The hypoid pinion of the robot's roll axis runs in two taper roller bearings 30202 (15 × 35 × 11.75, cups 10 wide). Design the carrier that holds their cups, so that pinion and bearings can be set up on the bench and fitted as one unit.

Datum is the underside of the aluminium elbow housing, z up into it. The housing has a 42 H7 bore 26 mm deep, and four M4 threads on a 51 mm circle. The cups stand back to back with their backs at z = 5.75 and 12.25. The pinion's head, 20 mm across, turns above z = 24.5.

Below, a gear housing with a 60 H7 bore, 10 mm deep, must be centred on your part. An O-ring of 60 mm bore seals round it at the joint.

The pinion thrusts with 2,900 N either way at peak torque. Everything runs warm, in grease. We build 400 a year.

Steel suits this sleeve because it grows with the bearing rings, so the cups stay tight when the aluminium housing is warm. I turn it from C45 and grind both cup seats, one from each end, to 0.02 mm under the cups' 35 mm.

The cups back onto a rib 6.5 mm wide with a 30 mm bore. The rib's edges are broken by 0.5 mm and the cup's corner is rounded by 0.6 mm, so they touch from 31 to 33.8 mm across. At peak thrust the rib carries 2,900 / (π/4 × (33.8² − 31²)) = 20 MPa, which is little for C45. The sleeve is 42 mm outside, which leaves 3.5 mm of wall, and 24 mm long, 2 mm short of the bore's floor, so the flange seats first.

The flange is 60 mm across and 5 mm thick. It does three jobs: it takes the four M4 screws, centres the gear housing and backs the O-ring. The screw heads end 9 mm below the joint, inside the 10 mm bore, and clear its wall by 1 mm. Drawn to about 3.5 kN each, the screws hold 14 kN against the thrust.

CAD program (build123d, mm):

```python
"""J4 bearing cartridge. The brief's datum, the underside of the elbow housing, lies at z = 112 here; z points up into the housing."""

import math
from collections import namedtuple
from build123d import *

STOCK = 3
LEAD_IN = 0.5
SLIP = 0.04
FIRM = 0.02
CLEAR = {3: 3.4, 4: 4.5, 5: 5.5, 6: 6.6, 8: 9, 10: 11, 12: 13.5, 16: 18}
CUT = Mode.SUBTRACT
Facing = namedtuple("Facing", "side level u0 u1 v0 v1 wall", defaults=("v0",))  # open on all sides but the wall's
Pocket = namedtuple("Pocket", "side top level u0 u1 v0 v1 r", defaults=(10.5,))
Bore = namedtuple("Bore", "side top level d at fit", defaults=((0, 0), False))
Groove = namedtuple("Groove", "side top level d at", defaults=((0, 0),))  # in a bore
Holes = namedtuple("Holes", "side top spots d depth kind through pitch", defaults=("drill", True, 0))
Turned = namedtuple("Turned", "start outside bore grooves thread flares", defaults=((), (), None, (None, None)))  # (diameter, up to level) in turn


def point(side, level, u=0, v=0):
    return Vector({"X": (level, u, v), "Y": (u, level, v), "Z": (u, v, level)}[side[-1]])


def sign(side):
    return -1 if side[0] == "-" else 1


def seat(side, level, u=0, v=0, turn=0):
    """A place on a face: z looks out of the face, x runs along u."""
    return Plane(point(side, level, u, v), point(side, 0, 1, 0), point(side, sign(side))).location * Rot(0, 0, turn)


def polar(r, angle, at=(0, 0)):
    return at[0] + r * math.cos(math.radians(angle)), at[1] + r * math.sin(math.radians(angle))


def circle_of(count, pcd, start=0, at=(0, 0)):
    return [polar(pcd / 2, start + 360 * k / count, at) for k in range(count)]


def oblong(u0, u1, v0, v1, r=0):
    return [(u0, v0, r), (u1, v0, r), (u1, v1, r), (u0, v1, r)]


def corner_ways(corners):
    """Each corner with its radius, and the ways in and out of it."""
    spots = [Vector(c[0], c[1]) for c in corners]
    for k, c in enumerate(corners):
        yield spots[k], c[2] if len(c) > 2 else 0, (spots[k] - spots[k - 1]).normalized(), (spots[(k + 1) % len(spots)] - spots[k]).normalized()


def outline(plane, corners):
    """The sketch of a polygon (u, v) or (u, v, corner radius)."""
    turns = []
    for p, r, a, b in corner_ways(corners):
        half = math.radians(a.get_angle(b)) / 2
        middle = p + (b - a).normalized() * (r / math.cos(half) - r) if r else p
        turns.append((p - a * r * math.tan(half), middle, p + b * r * math.tan(half)))
    with BuildSketch(plane) as sketch:
        with BuildLine():
            for before, turn in zip(turns[-1:] + turns, turns):
                if (turn[0] - before[2]).length > 1e-6:
                    Line(before[2], turn[0])
                if (turn[2] - turn[0]).length > 1e-6:
                    ThreePointArc(*turn)
        make_face()
    return sketch.sketch


def slab(axis, corners, start, end, draft=0, mode=Mode.ADD):
    """An outline extruded along an axis from one level to another."""
    way = point(axis, math.copysign(1, end - start))
    face = outline(Plane(point(axis, start), point(axis, 0, 1, 0), point(axis, -1 if axis == "Y" else 1)), corners).face()
    extrude(face if face.normal_at().dot(way) > 0 else -face, abs(end - start), taper=draft, mode=mode)


def spun(axis, corners, at=(0, 0), mode=Mode.ADD):
    """A section (radius, level) revolved about an axis."""
    centre, across, along = point(axis, 0, *at), point(axis, 0, 1, 0), point(axis, 1)
    revolve(outline(Plane(centre, across, across.cross(along)), corners), Axis(centre, along), mode=mode)


def rod(axis, d, start, end, at=(0, 0), draft=0, mode=Mode.ADD):
    tip = d / 2 - abs(end - start) * math.tan(math.radians(draft))
    spun(axis, [(0, start), (d / 2, start), (tip, end), (0, end)], at, mode)


def hole_section(h):
    """Half the section of one hole, down from its mouth."""
    r = h.d / 2
    if h.kind == "sunk":
        return [(0, 0), (r, 0), (r, -h.depth), (0, -h.depth - 0.6 * r)]
    if h.through or h.kind == "flat":
        return [(0, 0), (r, 0), (r, -h.depth), (0, -h.depth)]
    if h.kind == "drill":
        return [(0, 0), (r, 0), (r, -h.depth), (0, -h.depth - r * math.tan(math.radians(20)))]
    core, deep = (r - h.pitch / 2, h.depth + 2.5 * h.pitch) if h.kind == "tap" else (r - 0.1, h.depth + 1)
    return [(0, 0), (r, 0), (r, -h.depth), (core, -h.depth), (core, -deep), (0, -deep - core * math.tan(math.radians(20)))]


def machine(cuts):
    """Cuts faces, pockets, bores and holes into the part that is being built."""
    for c in cuts:
        axis, out = c.side[-1], sign(c.side)
        if isinstance(c, Facing):
            slab(axis, oblong(c.u0, c.u1, c.v0, c.v1), c.level, c.level + out * 3 * STOCK, mode=CUT)
        elif isinstance(c, Pocket):
            slab(axis, oblong(c.u0, c.u1, c.v0, c.v1, c.r), c.level, c.top, mode=CUT)
        elif isinstance(c, Groove):
            rod(axis, c.d, c.top, c.level, c.at, mode=CUT)
        elif isinstance(c, Bore):
            mouth = [(c.d / 2, c.top - out * LEAD_IN), (c.d / 2 + LEAD_IN, c.top)] if c.fit else [(c.d / 2, c.top)]
            spun(axis, [(0, c.level), (c.d / 2, c.level), *mouth, (0, c.top)], c.at, CUT)
        else:
            hole = revolve(outline(Plane.XZ, hole_section(c)), Axis.Z, mode=Mode.PRIVATE)
            with Locations(*[seat(c.side, c.top, *spot) for spot in c.spots]):
                add(hole, mode=CUT)


def stepped(start, steps, outward):
    """The line (radius, level) along a stepped shaft or bore, with a lead-in on each edge that stands out."""
    line = []
    for k, (d, end) in enumerate(steps):
        for level, other, way in ((start, k - 1, 1), (end, k + 1, -1)):
            drop = outward * (d - steps[other][0]) / 2 if 0 <= other < len(steps) else 1
            edge = [(d / 2 - outward * LEAD_IN, level), (d / 2, level + way * LEAD_IN)][::way]
            line += edge if drop > LEAD_IN + 0.2 and end - start > 2 * LEAD_IN else [(d / 2, level)]
        start = end
    return line


def bore_line(t):
    """The line along a turned piece's bore. A bell mouth takes the place of an end's lead-in."""
    line = stepped(t.start, t.bore, -1)
    for flare, way in zip(t.flares, (1, -1)):
        if flare:
            (_, face), (r, _), angle = *line[:2], math.asin(flare.length / flare.radius)
            throat = face + way * flare.length
            line[:2] = [(r + flare.radius * (1 - math.cos(angle)), face), (r, throat - way * flare.radius * math.tan(angle / 2), flare.radius), (r, throat)]
        line.reverse()
    return line


def turn(t):
    """Revolves a turned piece about z."""
    inside = bore_line(t) or [(0, t.start), (0, t.outside[-1][1])]
    spun("Z", stepped(t.start, t.outside, 1) + inside[::-1])
    for d, start, end in t.grooves:
        spun("Z", oblong(d / 2, d, start, end), mode=CUT)


TAPER_OUTSIDE = 35
TAPER_WIDE = 11.75
NECK_UNDER = 112
CARTRIDGE_SCREWS = circle_of(4, 51, 45)
CARTRIDGE_START, CARTRIDGE_FOOT, CARTRIDGE_END, CARTRIDGE_FLANGE = 106, 107, 136, 60
CARTRIDGE = Turned(CARTRIDGE_FOOT, [(CARTRIDGE_FLANGE - SLIP, NECK_UNDER), (42 - SLIP, CARTRIDGE_END)],
                   [(TAPER_OUTSIDE - FIRM, CARTRIDGE_START + TAPER_WIDE), (30, CARTRIDGE_END - TAPER_WIDE), (TAPER_OUTSIDE - FIRM, CARTRIDGE_END)])
CARTRIDGE_CUTS = [Holes("-Z", CARTRIDGE_FOOT, CARTRIDGE_SCREWS, CLEAR[4], NECK_UNDER - CARTRIDGE_FOOT)]

with BuildPart() as sleeve:
    turn(CARTRIDGE)
    machine(CARTRIDGE_CUTS)

result = sleeve.part
```
